A survey boat's fuses, contactor and power board share one tray above the bilge. Origin: tray centre, underside; x forward, y port; mm.

- Four M5 posts below at (±56, ±70); more posts on top carry a cover 100 above the floor. The cover, 131 × 261 inside, closes the top and both y ends.
- Contactor 56 × 56 at (20, −78): M4 at ±20, ±14 from its centre.
- Main fuse 84 × 18 at (0, −38): M4 at x ±30.
- Negative bar 56 × 22 at (20, −14): M4 at x ±14.
- Branch fuses 36 × 72 at (−31, −88): M4 at y ±24.
- Board 100 × 120 at (0, 66): M3 standoffs at ±46, ±56. It sheds about 10 W through a pad.
- Eighteen leads, up to 7 thick, leave fore and aft at z 40 to 78 and must not chafe.
- Damp air, vibration; 120 a year.

The floor has to be a heat sink as well as a shelf, which rules out plastic. I use 1.5 mm 5052 sheet, laser-cut and folded twice into a channel 130 × 260 mm.

The fore and aft walls are 100.5 mm high. They end 1 mm below the cover and fit inside it with 0.5 mm each side. The two open ends need no folds, because the cover closes them.

Each lead gets its own 12 mm hole for a rubber grommet, eight in the fore wall and ten in the aft. Every hole is in line with its terminal, so each lead runs straight out. The holes are cut in the flat sheet before folding.

The floor has 5.5 mm holes for the posts, 4.5 mm for the units and 4.2 mm for press-in standoffs. Under the board's pad it is left whole, so the pad has full contact.

The part in build123d (millimetres):

```python
"""Power tray."""

import math
from build123d import *

SIDES = (1, -1)  # port, starboard
CLEAR = {3: 3.4, 4: 4.5, 5: 5.5, 6: 6.6}  # clearance holes, ISO 273
BEARER_Y = 70
POWER_L = 130
POWER_W = 260
POWER_T = 1.5
POWER_SCREW = 56
COVER_T = 2
COVER_POST = 100
GROMMET_HOLE = 12
FLARE_ANGLE = 30
BOARD_L = 100
BOARD_W = 120
BOARD_EDGE = 4
BOARD_AT = (0, 66)
BOARD_SCREWS = [(x * (BOARD_L / 2 - BOARD_EDGE), y * (BOARD_W / 2 - BOARD_EDGE)) for x in SIDES for y in SIDES]
POWER_UNITS = {"Contactor": ((20, -78), (56, 56, 58), (20, 14)), "Fuse holder": ((0, -38), (84, 18, 26), (30, 0)), "Negative bar": ((20, -14), (56, 22, 18), (14, 0)),
               "Branch fuses": ((-31, -88), (36, 72, 26), (0, 24))}
UNIT_STUDS = {"Contactor": {"in": (-13, 0), "out": (13, 0)}, "Fuse holder": {"in": (26, 0), "tap": (0, 0), "out": (-26, 0)}, "Negative bar": {"port": (-18, 0), "starboard": (0, 0), "in": (18, 0)},
              "Branch fuses": {"in": (0, -26), "starboard": (0, -10), "port": (0, 6), "tap": (0, 26)}}
BOARD_PLUGS = {"battery": (-24, -53), "precharge": (0, -53), "coil": (20, -53),
               "router": (43, -45), "starboard light": (43, -28), "port light": (43, -11), "computer": (43, 18), "bay": (43, 30), "autopilot": (43, 44),
               "start": (-43, -45), "display": (-43, -28), "stop": (-43, -11), "payload": (-43, 20), "starboard leak": (-43, 33), "port leak": (-43, 46)}
PLUG_WAYS = {"router": 40, "starboard light": 47, "port light": 54, "computer": 40, "bay": 69, "autopilot": 47, "start": 60, "display": 60, "stop": 60, "payload": 44, "starboard leak": 62, "port leak": 44}
STUD_WAYS = {("Fuse holder", "in"): 78, ("Negative bar", "in"): 78, ("Branch fuses", "starboard"): 58, ("Branch fuses", "port"): 76, ("Negative bar", "port"): 50, ("Negative bar", "starboard"): 68}


def drill(holes, wall):
    for place, d in holes:
        with Locations(place * Pos(0, 0, -wall / 2)):
            Cylinder(d / 2, wall + 3, mode=Mode.SUBTRACT)


def folded(corners, thickness, width, plane=Plane.XZ):
    """A strip bent along its outer corners, with an inner radius of one thickness; the metal lies left of the way."""
    with BuildPart() as strip:
        with BuildSketch(plane):
            points = [Vector(c) for c in corners]
            normals = [(b - a).normalized().rotate(Axis.Z, 90) for a, b in zip(points, points[1:])]
            inner = [p + (m + n) * thickness / (1 + m.dot(n)) for p, m, n in zip(points, [normals[0], *normals], [*normals, normals[-1]])]
            outline = Polygon(*(points + inner[::-1]), align=None)
            for p, q, m, n in zip(points[1:], inner[1:], normals, normals[1:]):
                for corner, radius in zip((p, q), (2, 1) if m.cross(n).Z > 0 else (1, 2)):
                    fillet(vertices().sort_by_distance(corner)[0], radius * thickness)
        extrude(amount=width / 2, both=True)
    return strip.part


def on_bearers(x):
    return [(end * x, side * BEARER_Y) for end in SIDES for side in SIDES]


def screw_pattern(dx, dy):
    return sorted({(x * dx, y * dy) for x in SIDES for y in SIDES})


def unit_screws(units):
    return [(x + dx, y + dy) for (x, y), _, pattern in units.values() for dx, dy in screw_pattern(*pattern)]


def stud_at(name, lead_to):
    (x, y), (dx, dy) = POWER_UNITS[name][0], UNIT_STUDS[name][lead_to]
    return x + dx, y + dy


STANDOFFS = [(BOARD_AT[0] + x, BOARD_AT[1] + y) for x, y in BOARD_SCREWS]
GROMMETS = {**{name: (1 if BOARD_PLUGS[name][0] > 0 else -1, BOARD_AT[1] + BOARD_PLUGS[name][1], z) for name, z in PLUG_WAYS.items()},
            **{stud: (1 if stud[1] == "in" else -1, stud_at(*stud)[1], z) for stud, z in STUD_WAYS.items()}}
POWER_HOLES = [(on_bearers(POWER_SCREW), CLEAR[5]), (unit_screws(POWER_UNITS), CLEAR[4]), (STANDOFFS, 4.2)]


def tray_section(width, lip, flare=0):
    """A channel by its outer corners; its lips may flare out into a lead-in."""
    half = [(width / 2, 0), (width / 2, lip), (width / 2 + flare, lip + flare / math.tan(math.radians(FLARE_ANGLE)))][:3 if flare else 2]
    return [(-x, z) for x, z in half[::-1]] + half


def floor_holes(patterns, thickness):
    drill([(Pos(x, y, thickness), d) for places, d in patterns for x, y in places], thickness)


POWER_SECTION = tray_section(POWER_L, POWER_T + COVER_POST - COVER_T / 2)


def in_wall(end, y, z):
    return Location((end * POWER_L / 2, y, z), (0, end * 90, 0))


with BuildPart() as tray:
    add(folded(POWER_SECTION, POWER_T, POWER_W))
    floor_holes(POWER_HOLES, POWER_T)
    drill([(in_wall(*at), GROMMET_HOLE) for at in GROMMETS.values()], POWER_T)

result = tray.part
```
